This pin hangs from the wearer's liner and holds the leg on. Datum: the level at which it comes to rest in a funnel, on a circle 14 mm across; the funnel slopes 35°. Heights up, in mm. Above, it screws into the liner's M10 x 1.5 thread. Below, it runs down a way 8.1 across. A sprung catch has its underside at -31.7 and its edge 2.45 from the axis; it moves aside by up to 1.8 when pushed from above. The way ends in a floor at -51.6. The limb swells, so the leg must also hold when the pin stands up to 14 short of home, in steps small enough that there is little play. Pull: 500 N. Pushed in, it must need no tool and no aim. Sweat, grit and daily use. 150 a year.

The pin must pass inward and hold outward, so it carries saw teeth: flat on top, sloped below. They are plain rings, so it doesn't matter how the pin is turned. Crests are 7.8 mm across, roots 4.8; a 500 N pull gives 500 / 18.1 mm² = 28 MPa at a root. The catch gets 1.45 mm of each tooth.

A pitch of 3.5 mm gives five catches over the 14 mm asked for. With the collar home, the fifth tooth stands 0.6 mm below the catch, so it has surely clicked. Three more teeth follow above it.

The tip narrows to 4 mm and is rounded, to find its way unaimed, and ends 0.8 mm above the floor.

A 16 mm collar with a bevel to match the funnel ends the travel, and two flats 14 mm apart take a spanner. All but the flats is turned, from 420 stainless, and the teeth are hardened against wear.

CAD program (CadQuery, mm):

```python
"""Lock pin. Screws into the wearer's liner; its origin is under the collar"""

import math
import cadquery as cq

HOUSING_Z = 78.5
HOUSING_H = 32
LOCK_Z = HOUSING_Z + HOUSING_H / 2
PIN_D, PIN_ROOT = 7.8, 4.8
TOOTH_PITCH, TOOTH_NECK, TOOTH_LAND, TEETH, CLICKS = 3.5, 1.1, 0.5, 8, 5
PIN_TIP_D, PIN_TIP_L, PIN_TIP_R = 4, 4, 1.5
PIN_COLLAR, PIN_COLLAR_T, PIN_AF = 16, 3, 14
PIN_THREAD = 10
PIN_THREAD_L = 13
PIN_RELIEF = (7.8, 3)
WEB_Z = (0.4, 3)
CATCH_PLAY = 0.6
GUIDE_RIM = 135
FUNNEL_D = 38
FUNNEL_SLOPE = 35
THROUGH = 200


def tan(degrees):
    return math.tan(math.radians(degrees))


def stud_corners(shoulder, d, length, relief):
    """A male thread above a shoulder, with its run-out groove and end chamfer."""
    lead = (d - relief[0]) / 2
    return [
        (relief[0] / 2, shoulder),
        (relief[0] / 2, shoulder + relief[1]),
        (d / 2, shoulder + relief[1]),
        (d / 2, shoulder + length - lead),
        (d / 2 - lead, shoulder + length),
        (0, shoulder + length),
    ]


def funnel_z(d):
    return GUIDE_RIM - (FUNNEL_D - d) / 2 * tan(FUNNEL_SLOPE)


GUIDE_SEAT_Z = funnel_z(PIN_AF)  # the collar's bevel rests in the funnel
CATCH_Z = LOCK_Z + WEB_Z[0] - CATCH_PLAY - GUIDE_SEAT_Z  # the tooth that is caught, from the pin's collar
TOOTH_Z = [CATCH_Z + (k + 1 - CLICKS) * TOOTH_PITCH for k in range(TEETH)]
PIN_TIP_Z = TOOTH_Z[0] - TOOTH_LAND - PIN_TIP_L


def pin_collar():
    """Corners (r, z) from the stem out to the collar's rim."""
    return [(PIN_D / 2, 0), (PIN_AF / 2, 0), (PIN_COLLAR / 2, funnel_z(PIN_COLLAR) - GUIDE_SEAT_Z)]


crest, root = PIN_D / 2, PIN_ROOT / 2
teeth = [p for z in TOOTH_Z for p in ((crest, z - TOOTH_LAND), (crest, z), (root, z), (root, z + TOOTH_NECK))]

# the tip's rounding runs from the end face into the lead-in cone
tip_angle = math.atan2(PIN_TIP_L, crest - PIN_TIP_D / 2)
tip_setback = PIN_TIP_R * math.tan(tip_angle / 2)

pin = (
    cq.Workplane("XZ")
    .moveTo(0, PIN_TIP_Z)
    .lineTo(PIN_TIP_D / 2 - tip_setback, PIN_TIP_Z)
    .tangentArcPoint(
        (PIN_TIP_D / 2 + tip_setback * math.cos(tip_angle), PIN_TIP_Z + tip_setback * math.sin(tip_angle)),
        relative=False,
    )
    .polyline(
        [
            *teeth,
            (crest, TOOTH_Z[-1] + TOOTH_PITCH - TOOTH_LAND),
            *pin_collar(),
            (PIN_COLLAR / 2, PIN_COLLAR_T),
            *stud_corners(PIN_COLLAR_T, PIN_THREAD, PIN_THREAD_L, PIN_RELIEF),
        ],
        includeCurrent=True,
    )
    .close()
    .revolve(360, (0, 0), (0, 1))
    .intersect(cq.Workplane("XY").box(PIN_AF, THROUGH, THROUGH))  # spanner flats
)

result = pin
```
